This housing joins two crossed joints of a robot arm and holds both drives. Origin: on the J3 axis (Y). The J4 axis (X) lies 90 mm above it.

- J3 reducer: seat at y = 76, body 90 mm, flange 115 mm, twelve M4 on 102 mm, a 4 mm dowel. Its motor, 88 mm across, reaches y = −51 with its sockets.
- J4 reducer: seat at x = 83, body 74 mm, flange 95 mm, twelve M3 on 84 mm, a 3 mm dowel. Its motor, 68 mm across, reaches x = −38.
- The upper arm turns past y = 78, the forearm past x = 102.
- An 8 mm stop pin stands in the J3 face, 62.5 mm above the axis.
- An air valve, 20 × 36 mm, hangs in through the top at x = −8.
- Both motors and all cables must be reachable.
- Peak torque: 137 N m on J3, 62 N m on J4.
- 200 a year, indoors.

Two crossing bores with motors inside call for a hollow piece, and at 200 a year a sand casting in A356 gives that with a cheap pattern. Five sides are then milled and the outside painted.

A barrel of 141 mm holds the J3 drive. A box 116 mm wide and 114 mm high, with bevelled corners, holds the J4 drive above it. The pattern parts at y = 0 with 1.2° of draft. Walls are 6 mm in the box, 8 mm at its rear, and 6 to 7.5 mm in the barrel. Machined faces carry about 2 mm of stock.

The barrel's far end at y = −60 and the rear at x = −56 stay open. With the drives' bores they support the core in the mould, and later they let hands and cables in under screwed covers. The valve's opening in the top, at z = 148, is milled.

The J4 web is 9.5 mm thick, and the four corners round it are cored out so that no heavy lumps form. The stop pin gets its own boss, 24 mm deep: at peak torque it takes 137 / 0.0625 = 2.2 kN.

The model, in FreeCAD:

```python
"""Elbow housing."""

import math
import FreeCAD as App
import Part
from FreeCAD import Vector

ELBOW_UP = 90
X, Y, Z = Vector(1, 0, 0), Vector(0, 1, 0), Vector(0, 0, 1)
SIDE = (Vector(0, 0, 0), Z, Y)  # origin, direction of the radius, axis
PITCH = {2.5: 0.45, 3: 0.5, 4: 0.7, 5: 0.8, 6: 1, 8: 1.25, 10: 1.5}
CORE = {2.5: 2.05, 3: 2.5, 4: 3.3, 5: 4.2, 6: 5, 8: 6.8, 10: 8.5}
DRAFT, WALL, STOCK, CAST_R, PRINT = 1.2, 6, 2, 3, 25  # of the castings; PRINT is the length of a core's print
LEAD = 0.5
SEAT_WALL = 5  # of a casting under a cover, once machined: with its stock it is no thicker than the walls that feed it
TIGHT = 0.02
SIZE25 = dict(od=115, circle=102, count=12, screw=4, body=90)
SIZE20 = dict(od=95, circle=84, count=12, screw=3, body=74)
DOWEL = {3: 8, 4: 10, 5: 12}  # length of the diamond pin that clocks a flange or an output; it is as thick as the screws beside it, and half of it stands out
J3_TURN = 75
SEAM = 76
STOP3 = dict(r=62.5, angle=0, d=8, boss=24)
ELBOW_W, ELBOW_H, ELBOW_BEVEL, ELBOW_FRONT, ELBOW_REAR, ELBOW_R, ELBOW_FAR = 116, 114, 12, 100, -56, 70.5, -60
ELBOW_SILL = 46
J4_SEAT = 83
J4_WEB, TAIL_WALL = 9.5, 8
SIDE_COVER_CIRCLE = 125
HATCH_X = -8
HATCH_Z = 148
HATCH = (64, 54)


def ring(centre, axis, circle, count, start=0):
    """Points on a bolt circle; angles count from X about Z, from Z about Y, and from Y about X."""
    first = X if abs(axis.z) else Z if abs(axis.y) else Y
    second = Y if abs(axis.z) else X if abs(axis.y) else Z
    turns = [math.radians(start + 360 * k / count) for k in range(count)]
    return [centre + (first * math.cos(t) + second * math.sin(t)) * (circle / 2) for t in turns]


def flange_dowel(size, centre, axis, along, start=0, fit=TIGHT):
    """The reamed hole of a flange's dowel, between the screw at start and the next."""
    spots = ring(centre, axis, size["circle"], 1, start + 180 / size["count"])
    return spots, along, size["screw"] + fit, DOWEL[size["screw"]] / 2 + (fit > 0), "ream"


TAIL_SCREWS = [(y, z) for y in (-42, 42) for z in (59, 133)]
HATCH_SCREWS = [(HATCH_X + x, 0) for x in (-26, 26)]
J4_CENTRE = Vector(J4_SEAT, 0, ELBOW_UP)
# spots, along, d, depth, kind: ream, tap or tap through
ELBOW_HOLES = {
    "J3": (ring(Y * SEAM, Y, SIZE25["circle"], SIZE25["count"], J3_TURN), -Y, SIZE25["screw"], 12, "tap through"),
    "J3 dowel": flange_dowel(SIZE25, Y * SEAM, Y, -Y, J3_TURN),
    "stop": (ring(Y * SEAM, Y, 2 * STOP3["r"], 1, STOP3["angle"]), -Y, STOP3["d"] + TIGHT, STOP3["boss"] + 1, "ream"),
    "J4": (ring(J4_CENTRE, X, SIZE20["circle"], SIZE20["count"]), -X, SIZE20["screw"], 10, "tap through"),
    "J4 dowel": flange_dowel(SIZE20, J4_CENTRE, X, -X),
    "side": (ring(Y * ELBOW_FAR, Y, SIDE_COVER_CIRCLE, 4, 45), Y, 4, 8, "tap"),
    "tail": ([Vector(ELBOW_REAR, y, z) for y, z in TAIL_SCREWS], X, 4, TAIL_WALL, "tap through"),
    "hatch": ([Vector(x, y, HATCH_Z) for x, y in HATCH_SCREWS], -Z, 4, 8, "tap through")}


def rounded_path(points, r=0, rounded=()):
    """Edges along the points; rounded numbers the corners that get a radius."""
    edges, last = [], points[0]
    for k in range(1, len(points)):
        p = points[k]
        if k in rounded:
            a = (points[k - 1] - p).normalize()
            b = (points[k + 1] - p).normalize()
            half = a.getAngle(b) / 2
            start, end = p + a * (r / math.tan(half)), p + b * (r / math.tan(half))
            middle = p + (a + b).normalize() * (r / math.sin(half) - r)
            edges.append(Part.LineSegment(last, start).toShape())
            edges.append(Part.Arc(start, middle, end).toShape())
            last = end
        else:
            edges.append(Part.LineSegment(last, p).toShape())
            last = p
    return edges


def spun(points, plane, rounded=()):
    """Revolves a half section of (radius, height) about the plane's normal; rounded numbers the corners that get a cast radius."""
    origin, across, axis = plane
    corner = [origin + across * r + axis * h for r, h in points]
    half = Part.Face(Part.Wire(rounded_path(corner + corner[:1], CAST_R, rounded)))
    return half.revolve(origin, axis, 360)


def block(xs, ys, zs):
    """A box between the given bounds."""
    return Part.makeBox(xs[1] - xs[0], ys[1] - ys[0], zs[1] - zs[0], Vector(xs[0], ys[0], zs[0]))


def drafted(points, y, ahead, behind, taper=DRAFT):
    """A prism that narrows both ways from a parting plane at y; its points are (z, x), anticlockwise about Y."""
    base = [Vector(x, y, z) for z, x in points]
    halves = []
    for reach in (ahead, -behind):
        if not reach:
            continue
        inset = abs(reach) * math.tan(math.radians(taper))
        end = []
        for k, p in enumerate(base):
            n1 = Y.cross((p - base[k - 1]).normalize())
            n2 = Y.cross((base[(k + 1) % len(base)] - p).normalize())
            end.append(p + Y * reach + (n1 + n2) * (inset / (1 + n1.dot(n2))))
        halves.append(Part.makeLoft([Part.makePolygon(base + base[:1]), Part.makePolygon(end + end[:1])], True, True))
    return halves[0].fuse(halves[1]) if len(halves) > 1 else halves[0]


def corners(us, vs):
    return [(us[0], vs[0]), (us[1], vs[0]), (us[1], vs[1]), (us[0], vs[1])]


def about(middle, size):
    return middle - size / 2, middle + size / 2


def lean(length):
    return length * math.tan(math.radians(DRAFT))


def drill(shape, *patterns):
    """Cuts patterns of holes; a blind thread's core hole runs on for three pitches."""
    for spots, along, d, depth, kind in patterns:
        for spot in spots:
            cutter = Part.makeCylinder(d / 2, depth + 2, spot - along * 2, along)
            if kind == "tap":
                cutter = cutter.fuse(Part.makeCylinder(CORE[d] / 2, depth + 3 * PITCH[d], spot, along))
            shape = shape.cut(cutter)
    return shape


def seat(d, depth, plane):
    """A bore with a lead-in at its mouth."""
    return spun([(0, 0), (d / 2 + LEAD, 0), (d / 2, LEAD), (d / 2, depth), (0, depth)], plane)


def stop_boss(stop, holes):
    """Leaves metal round a stop pin in a core."""
    return Part.makeCone(stop["d"] / 2 + 6, stop["d"] / 2 + 4, stop["boss"], holes[0][0], holes[1])


def thread_bosses(holes):
    """Leaves metal round the blind threads of a cover's seat in a core."""
    spots, along, d, depth, kind = holes
    return [Part.makeCone(d + 1.3, d + 0.8, depth + 6, spot, along) for spot in spots]


J4_PLANE = (Vector(0, 0, ELBOW_UP), Y, X)


def elbow_half(inset=0):
    """Half of a square with bevelled corners, which leans away from the parting at y = 0."""
    w, h, b = ELBOW_W / 2 - inset, ELBOW_H / 2 - inset, ELBOW_BEVEL - inset * 0.4
    return [(0, h + lean(w - b) / 2), (w - b, h - lean(w - b) / 2), (w, h - b), (w, b - h), (w - b, lean(w - b) / 2 - h), (0, -h - lean(w - b) / 2)]


def elbow_section(x, inset=0):
    half = elbow_half(inset)
    points = [Vector(x, y, ELBOW_UP + z) for y, z in half + [(-y, z) for y, z in half[-2:0:-1]]]
    return Part.Face(Part.Wire(rounded_path(points + points[:1], 5, (1, 2, 3, 4, 6, 7, 8, 9))))


def pocket_tip(start, corner, r):
    """The cast radius between a flat of the section and the circle: its points on the flat, midway and on the circle."""
    t = (corner - start).normalize()
    foot = start - t * start.dot(t)
    d = foot.Length
    n = Vector(foot).normalize()
    centre = n * (d - CAST_R) + t * math.sqrt((r + CAST_R) ** 2 - (d - CAST_R) ** 2)
    u = Vector(centre).normalize()
    return centre + n * CAST_R, centre + (n - u).normalize() * CAST_R, u * r


def elbow_pocket(x, across, up):
    """One corner of the section, outside the J4 reducer."""
    r = SIZE20["od"] / 2 + WALL
    top, bevel, side = [across * y + up * z for y, z in elbow_half(WALL)[:3]]
    top_flat, top_middle, top_round = pocket_tip(top, bevel, r)
    side_flat, side_middle, side_round = pocket_tip(across * (ELBOW_W / 2 - WALL), side, r)
    edges = rounded_path([top_flat, bevel, side, side_flat], 5, (1, 2))
    edges.append(Part.Arc(side_flat, side_middle, side_round).toShape())
    edges.append(Part.Arc(side_round, (side_round + top_round).normalize() * r, top_round).toShape())
    edges.append(Part.Arc(top_round, top_middle, top_flat).toShape())
    face = Part.Face(Part.Wire(edges))
    face.translate(Vector(x, 0, ELBOW_UP))
    return face


def elbow_skin():
    near, far = SEAM + STOCK, ELBOW_FAR - STOCK
    box = elbow_section(ELBOW_REAR - 6).extrude(X * (ELBOW_FRONT - ELBOW_REAR + 12))
    box = box.common(drafted([(20, ELBOW_FRONT + STOCK + 1), (20, -20), (ELBOW_SILL - 1, -45), (ELBOW_SILL - 1, ELBOW_REAR - STOCK - 1), (160, ELBOW_REAR - STOCK - 1), (160, ELBOW_FRONT + STOCK + 1)], 0, 70, 70)).removeSplitter()
    skin = spun([(0, far), (ELBOW_R - lean(-far), far), (ELBOW_R, 0), (ELBOW_R - lean(near), near), (0, near)], SIDE)
    skin = skin.fuse(box).removeSplitter()
    # the blend from the box into the barrel
    start = Vector(ELBOW_R + 9, ELBOW_W / 2 - 0.5, 0)
    end = Vector(ELBOW_R - 1.8, ELBOW_W / 2 + 12, 0)
    arc = Part.Arc(start, Vector(ELBOW_R + 2, ELBOW_W / 2 + 3.5, 0), end).toShape()
    lines = rounded_path([end, Vector(60, ELBOW_W / 2 + 12, 0), Vector(60, ELBOW_W / 2 - 0.5, 0), start])
    blend = Part.Face(Part.Wire([arc] + lines)).revolve(Vector(0, 0, 0), Y, 360)
    blend = blend.common(drafted(corners((ELBOW_SILL, 120), (ELBOW_REAR + 2, 120)), ELBOW_W / 2 - 2, 16, 0, taper=30))
    skin = skin.fuse(blend).removeSplitter()
    # pad under the valve cover
    pad = drafted(corners((140, HATCH_Z + STOCK), about(HATCH_X, HATCH[0] + 2)), 0, HATCH[1] / 2 + 1, HATCH[1] / 2 + 1)
    return skin.fuse(pad).removeSplitter()


def elbow_core():
    inner, bore, mouth = ELBOW_R - WALL - 1.5, SIZE25["body"] / 2 - STOCK, 57
    web = J4_SEAT - J4_WEB
    core = elbow_section(ELBOW_REAR + TAIL_WALL, WALL).extrude(X * (web - ELBOW_REAR - TAIL_WALL))
    # the four corners round the J4 reducer are hollow
    pockets = [elbow_pocket(web, across, up).extrude(X * (ELBOW_FRONT - SEAT_WALL - web)) for across in (Y, -Y) for up in (Z, -Z)]
    core = core.fuse(pockets).removeSplitter()
    core = core.common(drafted([(20, 120), (20, -12), (ELBOW_SILL + WALL, -40), (ELBOW_SILL + WALL, -70), (160, -70), (160, 120)], 0, 70, 70)).removeSplitter()
    barrel = spun([(0, ELBOW_FAR - PRINT), (mouth - 1, ELBOW_FAR - PRINT), (mouth, ELBOW_FAR + SEAT_WALL), (inner, ELBOW_FAR + SEAT_WALL + 1), (inner, SEAM - 22), (57, SEAM - 11.5), (bore, SEAM - 11.5), (bore - 1, SEAM + PRINT), (0, SEAM + PRINT)], SIDE, rounded=(3, 4, 5))
    body, od = SIZE20["body"] / 2 - STOCK, SIZE20["od"] / 2 - 1
    front = spun([(0, 70), (body, 70), (body, J4_SEAT + STOCK), (od, J4_SEAT + STOCK), (od, ELBOW_FRONT + PRINT + 5), (0, ELBOW_FRONT + PRINT + 5)], J4_PLANE, rounded=(3,))
    tail = Part.makeCylinder(42, PRINT + 5 + 16, Vector(ELBOW_REAR - PRINT - 5, 0, ELBOW_UP + 5), X)
    for piece in (barrel, front, tail):
        core = core.fuse(piece).removeSplitter()
    core = core.cut(stop_boss(STOP3, ELBOW_HOLES["stop"]))
    for boss in thread_bosses(ELBOW_HOLES["side"]):
        core = core.cut(boss)
    return core.removeSplitter()


elbow = elbow_skin().cut(elbow_core()).removeSplitter()

# machine the seats of the flanges and covers
elbow = elbow.common(block((-200, ELBOW_FRONT), (ELBOW_FAR, SEAM), (-200, HATCH_Z))).removeSplitter()
elbow = elbow.cut(block((ELBOW_REAR - 10, ELBOW_REAR), (-80, 80), (ELBOW_SILL - 2, 170)))

window = block(about(HATCH_X, 40), about(0, 40), (138, HATCH_Z))
upright = [e for e in window.Edges if e.BoundBox.ZLength > 5]
elbow = elbow.cut(window.makeFillet(8, upright))

elbow = elbow.cut(seat(SIZE25["body"], 12, (Y * SEAM, Z, -Y)))
elbow = elbow.cut(Part.makeCylinder(SIZE20["od"] / 2 + 1, ELBOW_FRONT - J4_SEAT, J4_CENTRE, X))
elbow = elbow.cut(seat(SIZE20["body"], 10, (J4_CENTRE, Y, -X)))
elbow = elbow.removeSplitter()
elbow = drill(elbow, *ELBOW_HOLES.values())

result = elbow.removeSplitter()
Part.show(result)
```
